A robot's climbing arms are turned by a self-locking gearmotor, through a pinion and this gear. A fall onto an arm would break the teeth, so the gear drives through a friction limiter set to slip at 32 N m.

The pinion has 18 teeth of module 1.25, 20° pressure angle, and is 12 mm wide. Its axis is 37.5 mm from the gear's. The limiter centres the gear on a 23.96 mm seat and squeezes it between two flat linings of 45 mm outside diameter. The gear must be able to turn on that seat when the limiter slips.

Motion is slow, about 6 rpm, with sudden full load in either direction. It sits inside a dry chassis that isn't dustproof. Make 20 a year.

The centres fix the teeth: 2 × 37.5 / 1.25 − 18 = 42. At the slip torque the tooth force is 32,000 / 26.25 = 1,219 N. Over 12 mm of width, with a form factor of 0.39, that bends the teeth with 208 N/mm². Quenched and tempered 42CrMo4 bears this with room for shock, and can be hobbed in that state, so nothing distorts afterwards.

The limiter carries the torque by friction, so the gear has no hub, keyway or screw. It's a plain disc, 12 mm thick. Its root circle is 49.4 mm, so the 45 mm linings press on unbroken faces inside the teeth. The 24 mm bore leaves 0.04 mm on the seat, enough to slip round and still run true. Without a hub the hob also runs out freely at both faces. Blackening slows rust, which is enough in a dry chassis. It's sealed with oil, though, and oil on the linings would let the gear slip well below 32 N m. So both faces are degreased before assembly, and only the teeth are greased.

The model, in CadQuery:

```python
"""Flipper gear. Is squeezed between the linings of the friction limiter."""

import math
import cadquery as cq

module, teeth, width, bore = 1.25, 42, 12, 24
BACKLASH = 0.1


def polar(radius, angle):
    return radius * math.cos(math.radians(angle)), radius * math.sin(math.radians(angle))


def spur_outline(module, teeth):
    """Involute teeth of 20 degrees, with a gap on +x."""
    pitch, angle, step = module * teeth / 2, math.radians(20), 360 / teeth
    base, root, tip = pitch * math.cos(angle), pitch - 1.25 * module, pitch + module
    involute = lambda a: math.tan(a) - a
    half = lambda r: math.degrees((math.pi * module / 2 - BACKLASH) / (2 * pitch) + involute(angle) - involute(math.acos(min(1, base / r))))
    middle = (root + tip) / 2
    outline = cq.Workplane("XY").moveTo(*polar(root, step / 2 - half(root)))
    for k in range(teeth):
        mid = (k + 0.5) * step
        outline = (
            outline
            .threePointArc(polar(middle, mid - half(middle)), polar(tip, mid - half(tip)))
            .threePointArc(polar(tip, mid), polar(tip, mid + half(tip)))
            .threePointArc(polar(middle, mid + half(middle)), polar(root, mid + half(root)))
            .threePointArc(polar(root, mid + step / 2), polar(root, mid + step - half(root)))
        )
    return outline.close()


result = (
    spur_outline(module, teeth)
    .extrude(width)
    .cut(cq.Workplane("XY").circle(bore / 2).extrude(width))
    .edges(cq.selectors.BoxSelector((-1, -1, -1), (1, 1, width + 1)))
    .chamfer(0.3)
)
```
